Inside a robot arm, wire bundles rise from their plugs on a circuit board and turn down into a central tube. Each needs a fixed point, so that movement in the tube never pulls at the plugs.
- In seven places it shares a screw that already holds the board; in the eighth it has its own. They are M3 or M2.5, head up to Ø5.5.
- Two bundles lie side by side across it, held by one cable tie 10 to 11 mm from the screw toward the tube.
- Their underside should be 7 to 9 mm above the board, clear of solder joints.
- Pull on the tie: 20 N in any direction.
- No sharp edge against the wires, and the tie mustn't slide off.
- Dry, up to 80 °C. Eight in each arm, 2,400 a year.

A strip bent twice gives a foot under the screw and a tongue at the height of the wires. It is 1.5 mm S355, 7 wide, laser cut, cranked in an offset tool, drilled, then tumbled to take off the edges and zinc plated.

The hole is 3.2 mm and serves both screws. The riser starts 4.5 mm from its centre, so a 5.5 mm head sits flat, just short of the bend. The tongue's top is 8 mm above the board, and the tie sits 10.5 from the screw.

There, two shallow notches, 0.7 deep, stop the tie from sliding, provided that it is a miniature one, 1.8 mm wide: it sinks 0.4 into their round floors. The usual 2.5 mm tie would only rest on their mouths, which are 2.54 wide, and could slide off. Deeper notches would narrow the bed, and 5.6 mm of flat remains under the two bundles. A pull of 20 N at the tie bends the strip with about 20 × 10.5 / 2.63 = 80 MPa, far below yield. The bends have an inside radius of one thickness.

The part in build123d (millimetres):

```python
"""Tie tab. A cranked strip under a screw; the harness is tied to its tongue"""

from build123d import *

TAB_T, TAB_W, TAB_FOOT, TAB_RISE, TAB_TONGUE, TAB_BEND, TAB_TIE, TAB_NOTCH, TAB_HOLE = 1.5, 7, 4.5, 8, 8.5, 1.5, 10.5, 3, 3.2  # cable tie tab
TAB_NOTCH_Y = 4.3  # shallow notches keep the tie, and leave the wires a flat bed


def broken(corners):
    """Corners (diameter, z) or (diameter, z, chamfer) as points (radius, z)."""
    points = [Vector(c[0] / 2, c[1]) for c in corners]
    out = []
    for k, (p, corner) in enumerate(zip(points, corners)):
        beside = (points[k - 1], points[(k + 1) % len(points)])
        out += [p + (q - p).normalized() * corner[2] for q in beside] if len(corner) > 2 else [p]
    return [(p.X, p.Y) for p in out]


def turned(corners, on=Plane.XY, mode=Mode.ADD):
    """Revolves a profile about the normal of a plane."""
    with BuildSketch(Plane(on.origin, x_dir=on.x_dir, z_dir=-on.y_dir)) as profile:
        with BuildLine():
            Polyline(broken(corners), close=True)
        make_face()
    revolve(profile.sketch, Axis(on.origin, on.z_dir), mode=mode)


def ring(outside, inside, z0, z1, on=Plane.XY, mode=Mode.ADD):
    turned([(inside, z0), (outside, z0), (outside, z1), (inside, z1)], on, mode)


def facing(z, way, points):
    """Places at height z whose normals point up (1) or down (-1), out of the metal."""
    return [Plane((x, y, z), x_dir=(1, 0, 0), z_dir=(0, 0, way)).location for x, y in points]


def drilled(places, d, depth):
    with Locations(*places):
        Cylinder(d / 2, depth, align=(Align.CENTER, Align.CENTER, Align.MAX), mode=Mode.SUBTRACT)


with BuildPart() as part:
    with BuildSketch(Plane.XZ) as side:
        riser, tip = -TAB_FOOT - TAB_T, -TAB_FOOT - TAB_T - TAB_TONGUE
        Polygon((TAB_W / 2, 0), (TAB_W / 2, TAB_T), (-TAB_FOOT, TAB_T), (-TAB_FOOT, TAB_RISE), (tip, TAB_RISE), (tip, TAB_RISE - TAB_T), (riser, TAB_RISE - TAB_T), (riser, 0), align=None)
        for corners, r in ((((-TAB_FOOT, TAB_T), (riser, TAB_RISE - TAB_T)), TAB_BEND), (((riser, 0), (-TAB_FOOT, TAB_RISE)), TAB_BEND + TAB_T)):
            fillet([side.vertices().sort_by_distance(c)[0] for c in corners], r)
    extrude(amount=TAB_W / 2, both=True)
    ring(TAB_HOLE, 0, 0, TAB_T, mode=Mode.SUBTRACT)
    drilled(facing(TAB_RISE, 1, [(-TAB_TIE, side * TAB_NOTCH_Y) for side in (1, -1)]), TAB_NOTCH, TAB_T)

result = part.part
```
